- Houses the spring and plunger that throw open a parachute hatch on a small aircraft.
- Datum: the front face of a 2 mm aluminium frame; distances count aft. The housing passes through the frame and is fixed to it.
- Spring: 9 mm outside diameter, 34 long when loaded, its rear end 59.5 behind the datum. It pushes forward with 48 N, falling to 28 N after a stroke of 16.
- Plunger: head 10 in diameter, from 19.5 to 25.5 when loaded. It moves 16 forward.
- A cap bonded into the mouth stops the head; its spigot is 10.14 in diameter and ends 3.5 behind the datum.
- It stays loaded for months, in damp air, and must work the first time.
- Quantity: 120 a year.

The spring's 48 N push the housing aft for months, and glue creeps under a steady load. So the tube has a flange, 16 mm in diameter and 1.5 thick, that bears on the frame's front face. The glue only keeps it in place.

I turn it from 6061-T6 bar, 13 mm in diameter behind the flange, and drill it from the flanged end. There are two bores. The first, 10.2 mm, guides the plunger's head with 0.2 mm of play and takes the cap's spigot. It ends at 26 mm, just behind the loaded head. The second, 9.4 mm, holds the spring closely so that it can't buckle. It stops at 59.5 mm and leaves a 2 mm floor for the spring to push on. An ordinary drill's point is 2.8 mm long here and would break through that floor, so I stop the drill with its tip at 59 mm and finish the bore with a flat-ended cutter.

The walls are 1.4 and 1.8 mm, far more than 48 N needs, but easy to turn and drill without distortion.

The part in build123d (millimetres):

```python
"""Ejector tube."""

import math
from build123d import *

EJECTOR_TUBE = [(8, -1.5, 0.3), (8, 0, 0.2), (6.5, 0), (6.5, 61.5, 0.5)]
EJECTOR_BORES = [(10.2, 26), (9.4, 59.5)]  # diameter, to


def peg(place, d, start, end):
    """A cylinder along the z of a place."""
    return place * Solid.make_cylinder(d / 2, end - start, Plane.XY.offset(start))


def chamfered(points):
    """A closed outline with the chamfers of its corners drawn in."""
    out = []
    for before, here, after in zip(points[-1:] + points, points, points[1:] + points[:1]):
        if len(here) == 2:
            out.append(here)
            continue
        for other in (before, after):
            step = here[2] / math.dist(here[:2], other[:2])
            out.append((here[0] + (other[0] - here[0]) * step, here[1] + (other[1] - here[1]) * step))
    return out


def turned(outside, bore=0):
    """A body of revolution about z; bore is a profile or a diameter."""
    inside = bore if isinstance(bore, list) else [(bore / 2, outside[0][1]), (bore / 2, outside[-1][1])]
    with BuildPart() as piece:
        with BuildSketch(Plane.XZ):
            Polygon(*chamfered(outside + inside[::-1]), align=None)
        revolve(axis=Axis.Z)
    return piece.part


with BuildPart() as barrel:
    add(turned(EJECTOR_TUBE))
    add([peg(Pos(), d, EJECTOR_TUBE[0][1], end) for d, end in EJECTOR_BORES], mode=Mode.SUBTRACT)

result = barrel.part
```
